The board of a server network card, 145 × 68.9 × 1.57 mm, bends too easily when people push it into its slot, and that strains the solder under a large chip. Add a member along it with at least five times the board's own bending stiffness of about 0.5 N·m².

Measure x from the board's bracket end, y from the contact edge, z from its top. Plated slots, 3.2 × 1.1 mm and long in x, are at x = 8, 51.2, 98.1 and 136.8. The first and last are centred at y = 17.3, the middle two at y = 17.1. Between them small parts up to 5 mm high pass underneath. A heat sink begins at y = 20.4, and the board's edge is at y = 12.75. Stay below z = 14.4, and within 2.6 mm under the board. It has to stand upright unaided until soldered. We need 200,000 a year.

Height gives stiffness most cheaply, so I fold an angle from 0.9 mm DC01 steel, 137.4 mm long. The web runs from z = 5.4 to 10.5 and clears the small parts. The top flange is 3.7 mm wide and turns toward the contact edge, away from the heat sink. The section has about 16 mm⁴, so its stiffness is 205,000 × 16 = 3.3 N·m², over six times the board's.

Four feet, 4.4 mm wide, carry it. Their roots are rounded to 2 mm where they join the web, and a pressed dimple stiffens each one. Shoulders sit on the board and set the height. Tabs 1.8 mm wide go through the slots and end 1.43 mm under the board.

The slots are staggered by 0.1 mm each way, and 0.9 mm steel in a 1.1 mm slot has just that play on each side. The straight row of tabs therefore touches opposite slot walls and stands up by itself. Tin plating lets the tabs solder well, and a progressive die makes the piece.

The model, in OpenSCAD:

```openscad
// Stiffener. x runs from the board's bracket end, z from its top, and y from the web's middle, 17.2 mm from the contact edge.

$fn = 96;

STIFFENER_T = 0.9;
STEEL_R = 0.6;
STIFFENER_H = 10.5;
STIFFENER_W = 3.7;
WEB_Z = 5.4;
FEET = [8, 51.2, 98.1, 136.8];
FOOT_W = 4.4;
FOOT_R = 2;
OVERHANG = 4.3;
FOOT_TAB = [1.8, 3];
BOSS_D = 1.2;
BOSS_H = 0.4;
BOSS_Z = 2.7;

t = STIFFENER_T;
tab_w = FOOT_TAB[0];
tab_l = FOOT_TAB[1];
start = FEET[0] - OVERHANG;
end = FEET[len(FEET) - 1] + OVERHANG;

foot_end_r = 0.4;
tab_end_r = 0.6;
lap = 1;     // how far joined pieces run into each other
eps = 0.01;

// Web and flange, with a round bend between them
module web_and_flange() {
    bend = [t / 2 - STEEL_R - t, STIFFENER_H - STEEL_R - t];
    step = 360 / $fn;

    translate([start, 0, 0])
        rotate([90, 0, 90])
            linear_extrude(end - start)
                polygon(concat(
                    [[t / 2, WEB_Z]],
                    [for (a = [0:step:90]) bend + (STEEL_R + t) * [cos(a), sin(a)]],
                    [
                        [t / 2 - STIFFENER_W, STIFFENER_H],
                        [t / 2 - STIFFENER_W, STIFFENER_H - t]
                    ],
                    [for (a = [90:-step:0]) bend + STEEL_R * [cos(a), sin(a)]],
                    [[-t / 2, WEB_Z]]
                ));
}

// Upright strip from z0 to z1, with its lower corners rounded
module strip(w, z0, z1, r) {
    hull() {
        for (s = [-1, 1])
            translate([s * (w / 2 - r), z0 + r])
                circle(r);
        translate([-w / 2, z1 - eps])
            square([w, eps]);
    }
}

// Feet, each with a narrower tab below
module foot_outline() {
    strip(FOOT_W, 0, WEB_Z + lap, foot_end_r);
    strip(tab_w, -tab_l, lap, tab_end_r);

    // Fillets between foot and web
    difference() {
        translate([-FOOT_W / 2 - FOOT_R, WEB_Z - FOOT_R])
            square([FOOT_W + 2 * FOOT_R, FOOT_R + lap]);
        for (s = [-1, 1])
            translate([s * (FOOT_W / 2 + FOOT_R), WEB_Z - FOOT_R])
                circle(FOOT_R);
    }
}

module feet() {
    for (x = FEET)
        translate([x, 0, 0])
            rotate([90, 0, 0])
                linear_extrude(t, center = true)
                    foot_outline();
}

// A dimple stiffens each foot
module dimples() {
    for (x = FEET)
        translate([x, 0, BOSS_Z])
            rotate([90, 0, 0])
                rotate_extrude()
                    polygon([
                        [0, -eps],
                        [BOSS_D / 2 + BOSS_H, -eps],
                        [BOSS_D / 2 + BOSS_H, 0],
                        [BOSS_D / 2, BOSS_H],
                        [0, BOSS_H]
                    ]);
}

module stiffener() {
    difference() {
        union() {
            web_and_flange();
            feet();
            translate([0, -t / 2, 0]) dimples();
        }
        translate([0, t / 2, 0]) dimples();
    }
}

stiffener();
```
